- Job: outer plate on each face of a silent timing chain. It ties two pins together and keeps the chain on its sprockets sideways.
- Datum: midpoint between the pin axes, x along the chain, y towards the sprocket.
- Pins: 2.414 to 2.420 mm in diameter, to stand at x = ±3.175 mm. They must neither turn nor shift in the plate.
- Along the pins: at most 1.1 mm of thickness.
- Sprocket: its side face begins at y = 0.9 to 1.1 mm. Overlap it by at least 2 mm.
- Blade: touches the chain's back, at most at y = −3.2 mm.
- Next guide in line: centred 12.7 mm away, and must not touch.
- Load: two guides and three inner plates share a pulsating 1,000 N. A stiff guide takes too much; allow for 440 N on one.
- Runs in engine oil at up to 130 °C.
- 53 million a year.

The plate has to grip two pins yet stretch with its neighbours. I stamp it from 1 mm C45 strip, shave the holes, and temper it to 48 HRC so that it bears the press fit.

The holes are 2.385 ±0.009 mm, which is 0.020 to 0.044 mm tight. They stand 6.335 mm apart, because the fit pushes the pins outwards.

A round notch, 2.7 mm deep, goes in the back, since the other edge must cover the sprocket. It leaves a section 3.46 mm high, centred 1.64 mm off the line of pull. At 440 N the notch root sees a nominal 440/3.46 + 440 × 1.64/2.0 ≈ 490 MPa. Its 1.1 mm radius raises that about 1.6 times, to some 780 MPa, before the press-fit stress.

The sprocket edge reaches y = 3.9 mm at its heels and 3.37 mm in the middle. The plate is 11.8 mm long, which leaves 0.9 mm to the next.

The weak spot is the 1.05 mm web between notch and hole. It needs a fatigue test.

CAD program (OpenSCAD, mm):

```openscad
// Guide plate.

$fn = 96;

PITCH = 6.35;
THICKNESS = 1.0;
BACK = 2.8;             // pin line to the plate's back
TIP = 3.9;              // pin line to the tops of the heels
FLANK = 2.55;           // pin centre to each straight flank
FLANK_ANGLE = 30;
SHOULDER_R = 2.5;
EDGE_R = 0.15;          // from the die and the barrel
PIN_D = 2.42;
NOTCH_WIDTH = 4.4;
NOTCH_R = 1.1;
NOTCH_LIP_R = 1.5;
HOLLOW_R = 8;           // the edge that runs beside the sprocket
HOLLOW_ANGLE = 15;
PRESS_HOLE = PIN_D - 0.035;     // at least 0.02 tight on the pin
PRESS_SPAN = PITCH - 0.015;     // the press fit opens the notch and brings the pins to the pitch

ARC_STEPS = 32;         // facets around each corner
EDGE_STEPS = 8;         // facets across each rounded edge
eps = 0.01;

// Corners [x, y, radius] of a symmetric plate, from those at x >= 0. The sprocket lies towards +y.
function mirrored(half) = concat(half, [
    for (i = [len(half) - 1 : -1 : 0])
        if (half[i][0] != 0) [-half[i][0], half[i][1], half[i][2]]
]);

SLOPE = tan(FLANK_ANGLE);
HOLLOW_SLOPE = tan(HOLLOW_ANGLE);
POINT_Y = FLANK / sin(FLANK_ANGLE);     // where each flank would meet its mirror image, in line with its pin
SETBACK = 1 / sin(FLANK_ANGLE) - 1;     // of such a point, for each millimetre of its radius
TIP_R = (POINT_Y - TIP) / SETBACK;
SHOULDER = [PITCH / 2 + (POINT_Y + BACK) * SLOPE, -BACK, SHOULDER_R];
HOLLOW_Y = TIP - TIP_R + TIP_R / cos(HOLLOW_ANGLE) - PITCH / 2 * HOLLOW_SLOPE;
HEEL_X = (PITCH / 2 + (POINT_Y - HOLLOW_Y) * SLOPE) / (1 + SLOPE * HOLLOW_SLOPE);
GUIDE_CORNERS = mirrored([
    [0, NOTCH_WIDTH / 2 / SLOPE - BACK, NOTCH_R],
    [NOTCH_WIDTH / 2, -BACK, NOTCH_LIP_R],
    SHOULDER,
    [HEEL_X, HOLLOW_Y + HEEL_X * HOLLOW_SLOPE, TIP_R],
    [0, HOLLOW_Y, HOLLOW_R]
]);

// Direction of the edge from a to b
function heading(a, b) = atan2(b[1] - a[1], b[0] - a[0]);

// Outward normal of an edge, for corners in anticlockwise order
function normal(angle) = [sin(angle), -cos(angle)];

// Rounded outline through the corners, moved inwards by inset, at height z
function outline(corners, inset, z) = [
    for (i = [0 : len(corners) - 1])
        let (
            n = len(corners),
            corner = corners[i],
            start = heading(corners[(i + n - 1) % n], corner),
            end = heading(corner, corners[(i + 1) % n]),
            turn = (end - start + 540) % 360 - 180,
            r = sign(turn) * corner[2],     // negative in the notch and the hollow
            centre = [corner[0], corner[1]] - r / cos(turn / 2) * normal(start + turn / 2)
        )
        for (j = [0 : ARC_STEPS])
            let (p = centre + (r - inset) * normal(start + turn * j / ARC_STEPS))
            [p[0], p[1], z]
];

// Plate with its top and bottom edges rounded
module blank(corners) {
    step = 90 / EDGE_STEPS;
    middle = THICKNESS / 2 - EDGE_R;
    rings = concat(
        [for (i = [-EDGE_STEPS : 0])
            outline(corners, EDGE_R * (1 - cos(i * step)), -middle + EDGE_R * sin(i * step))],
        [for (i = [0 : EDGE_STEPS])
            outline(corners, EDGE_R * (1 - cos(i * step)), middle + EDGE_R * sin(i * step))]
    );
    n = len(rings[0]);
    last = len(rings) - 1;

    polyhedron(
        points = [for (ring = rings) each ring],
        faces = concat(
            [[for (i = [0 : n - 1]) i]],
            [[for (i = [n - 1 : -1 : 0]) last * n + i]],
            [for (k = [0 : last - 1], i = [0 : n - 1])
                [k * n + i, (k + 1) * n + i, (k + 1) * n + (i + 1) % n]],
            [for (k = [0 : last - 1], i = [0 : n - 1])
                [k * n + i, (k + 1) * n + (i + 1) % n, k * n + (i + 1) % n]]
        ),
        convexity = 4
    );
}

module guide_plate(corners, hole, span) {
    difference() {
        blank(corners);
        for (x = [-span / 2, span / 2])
            translate([x, 0, 0])
                cylinder(d = hole, h = THICKNESS + 2 * eps, center = true);
    }
}

guide_plate(GUIDE_CORNERS, PRESS_HOLE, PRESS_SPAN);
```
